This frame links the shin of a prosthetic leg to its knee, and all positions run from the middle of its underside, where a 50.8 mm adapter plate is held by four M6 screws on a 36 mm square. Two 12 mm axles with 58 mm shanks, put in from the inner side and drawn home by M8 screws, lie 183 mm and 38.5 mm up; the members on them are 45.6 mm wide over their bushes, and at full bend the lower one sinks until a round of 9.5 mm radius and 43.6 mm width is centred 23 mm behind and 15.6 mm up, on a rubber block 8 × 24 mm and 8 mm tall that stands on the adapter 20.5 mm behind centre. In the worst case the upper axle presses down with 9.1 kN, the lower pulls up with 12.4 kN, and a 20 × 36 mm pad presses 7.4 kN onto the frame 19 mm ahead and 10 mm up; 40 are needed yearly, as light as is practical.

Both axles must stay parallel under load, so cheeks and base are one piece of 7075, bored while the block is still solid. Bolted plates would put joints in the path of 12.4 kN. At forty a year, milling from a block beats paying for a casting.

The gap is 46 mm, which leaves 0.4 mm of play, and is milled straight through, from back and front. Cheeks of 8 mm give each axle a 4 mm blind seat plus a 4 mm wall for its screw to clamp.

A large window lightens each cheek, about 0.2 kg for the pair. The four legs left beside the windows total about 466 mm², so 9.1 kN gives only 20 MPa of plain compression. The legs bow outward by about 6 mm, and 2.3 kN on each adds about 50 MPa of bending; the sum of 70 MPa is still far below the 460 MPa or so at which 7075-T6 yields.

The base is 10 mm thick, the height at which the pad lands. The sinking round would reach 6.1 mm above the underside, so a trough takes it with 0.8 mm to spare underneath. At the trough's ends, 3 mm corners would leave the round only 0.1 mm, and foul its edge by 0.04 mm once the member slides over by its 0.2 mm of play to one side. The corners are therefore 2 mm, which leaves 0.5 mm, and 0.37 mm after that slide. A 9 × 25 mm opening lets the rubber block through with room to bulge. The frame is anodised.

CAD program (FreeCAD, mm):

```python
"""Knee frame. Two windowed cheeks and the base between them, in one piece.

From the middle of the underside x runs backward, y to the inner side and z up. The rocker is the member on the lower axle.
A link behind the axles joins it to the member on the upper one; the link's lower pin is the centre of the rocker's sinking round."""

import math
import FreeCAD as App
import Part
from FreeCAD import Vector

KNEE_RANGE = (-22, 72)              # counted from a stance with 20 degrees of bend: from 2 past straight to 92 of bend, each on its squeezed pad
LEAD_IN = 0.3
AXLE_D = 12
AXLE_WALL = 4
PIVOT_SCREW_HOLE = 8.4
FOUR_HOLE_SQUARE = 36
ADAPTER_SCREW = 6
FRAME_GAP, CHEEK, BASE_HEIGHT = 46, 8, 10
FRAME_WIDTH = FRAME_GAP + 2 * CHEEK
KNEE_AXIS, ROCKER_AXIS = (0, 183), (0, 38.5)
LINK_TOP, LINK_BOTTOM = (24.5, 196), (31, 48)
FRAME_OUTLINE = ((-28.5, 0, 0), (27.5, 0, 0), (44, 75, 225), (13, 203.5, 18), (-15, 203.5, 18), (-52, 92, 265))
FRAME_WINDOW = ((-22, 56, 4.5), (25.5, 56, 4.5), (25.5, 86, 150), (5.5, 169.5, 10), (-10.5, 169.5, 10), (-29, 108, 170))
FRAME_SMALL_WINDOW = ((-4, 10.5, 8), (23, 10.5, 8), (23, 27, 5), (-12, 27, 5))
SIGHT_HOLE, SIGHT_HOLE_D = (-23.5, 22), 4.5
SLOT_RADIUS = 4.2                                               # cutter's corner
SCOOP_CLEARANCE, SCOOP_WIDTH, SCOOP_RADIUS = 0.8, 45.8, 2       # a trough in the base takes the rocker at full bend; 3 mm corners would foul its edge
SCOOP_FRONT_SLOPE, SCOOP_REAR_SLOPE = 30, 20
FLEXION_PAD = dict(x=20.5, length=8, width=24, thickness=8)     # on the lower adapter, through a window in the base
PAD_RADIUS = 2.6
PAD_ROOM = 1
ROCKER_BARREL_R = 9.5


def turned(point, angle, about=(0, 0)):
    """The point turned anticlockwise."""
    c, s, x, y = math.cos(math.radians(angle)), math.sin(math.radians(angle)), point[0] - about[0], point[1] - about[1]
    return about[0] + c * x - s * y, about[1] + s * x + c * y


def bearing(a, b):
    return math.degrees(math.atan2(b[1] - a[1], b[0] - a[0]))


def rounded(corners):
    """A face in the xz plane with straight sides through corners (x, z, radius)."""
    points = [Vector(x, 0, z) for x, z, radius in corners]
    starts, ends, arcs = [], [], []
    for i, corner in enumerate(points):
        radius = corners[i][2]
        if not radius:
            starts.append(corner)
            ends.append(corner)
            arcs.append(None)
            continue
        back = (points[i - 1] - corner).normalize()
        onward = (points[(i + 1) % len(points)] - corner).normalize()
        half = back.getAngle(onward) / 2
        trim = radius / math.tan(half)
        start, end = corner + back * trim, corner + onward * trim
        middle = corner + (back + onward).normalize() * (radius / math.sin(half) - radius)
        starts.append(start)
        ends.append(end)
        arcs.append(Part.Arc(start, middle, end).toShape())
    edges = []
    for i, arc in enumerate(arcs):
        if arc:
            edges.append(arc)
        edges.append(Part.LineSegment(ends[i], starts[(i + 1) % len(points)]).toShape())
    return Part.Face(Part.Wire(edges))


def across(face, width):
    """The face in the xz plane extruded to both sides, to the full width."""
    return face.translated(Vector(0, -width / 2, 0)).extrude(Vector(0, width, 0))


def axle_bore(shape, point, width, wall):
    """From the inner side to a seat in the outer wall, which the axle's screw goes through."""
    start, way = Vector(point[0], width / 2, point[1]), Vector(0, -1, 0)
    shape = shape.cut(Part.makeCylinder(AXLE_D / 2, width - wall, start, way))
    shape = shape.cut(Part.makeCone(AXLE_D / 2 + LEAD_IN, AXLE_D / 2, LEAD_IN, start, way))
    return shape.cut(Part.makeCylinder(PIVOT_SCREW_HOLE / 2, width, start, way))


LINK_LENGTH = math.dist(LINK_TOP, LINK_BOTTOM)


def rocker_swing(flexion):
    """How far the rocker's rear arm drops, in degrees, when the knee bends on from its stance."""
    top = turned(LINK_TOP, -flexion, KNEE_AXIS)
    span, arm = math.dist(top, ROCKER_AXIS), math.dist(ROCKER_AXIS, LINK_BOTTOM)
    return bearing(ROCKER_AXIS, LINK_BOTTOM) - bearing(ROCKER_AXIS, top) + math.degrees(math.acos((span ** 2 + arm ** 2 - LINK_LENGTH ** 2) / (2 * span * arm)))


FLEXION_STOP = turned(LINK_BOTTOM, -rocker_swing(KNEE_RANGE[1]), ROCKER_AXIS)
FOUR_HOLES = [(sx * FOUR_HOLE_SQUARE / 2, sy * FOUR_HOLE_SQUARE / 2) for sx in (-1, 1) for sy in (-1, 1)]


def scoop_outline(r):
    """The trough's section: two slopes that meet in an arc of radius r about the link's lower pin at full bend."""
    x, z = FLEXION_STOP
    rear, front = (turned((x + CHEEK + BASE_HEIGHT, z), way, FLEXION_STOP) for way in (SCOOP_REAR_SLOPE, 180 - SCOOP_FRONT_SLOPE))
    centres = [Vector(p[0], 0, p[1]) for p in (front, FLEXION_STOP, rear, front)]
    return Part.Face(Part.makePolygon(centres)).makeOffset2D(r)


def pad_window(pad, room, height):
    length, width = pad["length"] + room, pad["width"] + room
    window = Part.makeBox(length, width, height, Vector(pad["x"] - length / 2, -width / 2, 0))
    return window.makeFillet(PAD_RADIUS, [e for e in window.Edges if e.BoundBox.ZLength > 1])


scoop = across(scoop_outline(ROCKER_BARREL_R + SCOOP_CLEARANCE), SCOOP_WIDTH)
scoop = scoop.makeFillet(SCOOP_RADIUS, [e for e in scoop.Edges if abs(e.CenterOfMass.y) > SCOOP_WIDTH / 2 - 0.01])

frame = across(rounded(FRAME_OUTLINE), FRAME_WIDTH)
frame = frame.cut(across(rounded(FRAME_WINDOW), FRAME_WIDTH))
frame = frame.cut(across(rounded(FRAME_SMALL_WINDOW), FRAME_WIDTH))
frame = frame.cut(Part.makeCylinder(SIGHT_HOLE_D / 2, FRAME_WIDTH, Vector(SIGHT_HOLE[0], -FRAME_WIDTH / 2, SIGHT_HOLE[1]), Vector(0, 1, 0)))

slot = Part.makeBox(2 * FRAME_WIDTH, FRAME_GAP, 2 * KNEE_AXIS[1], Vector(-FRAME_WIDTH, -FRAME_GAP / 2, BASE_HEIGHT))
slot = slot.makeFillet(SLOT_RADIUS, [e for e in slot.Edges if e.BoundBox.XLength > 1])
frame = frame.cut(slot).removeSplitter()
frame = frame.cut(scoop)

for point in (KNEE_AXIS, ROCKER_AXIS):
    frame = axle_bore(frame, point, FRAME_WIDTH, AXLE_WALL)

frame = frame.cut(pad_window(FLEXION_PAD, PAD_ROOM, BASE_HEIGHT + SLOT_RADIUS))
for x, y in FOUR_HOLES:
    frame = frame.cut(Part.makeCylinder(ADAPTER_SCREW / 2, BASE_HEIGHT + SLOT_RADIUS, Vector(x, y, 0)))

result = frame.removeSplitter()
Part.show(result)
```
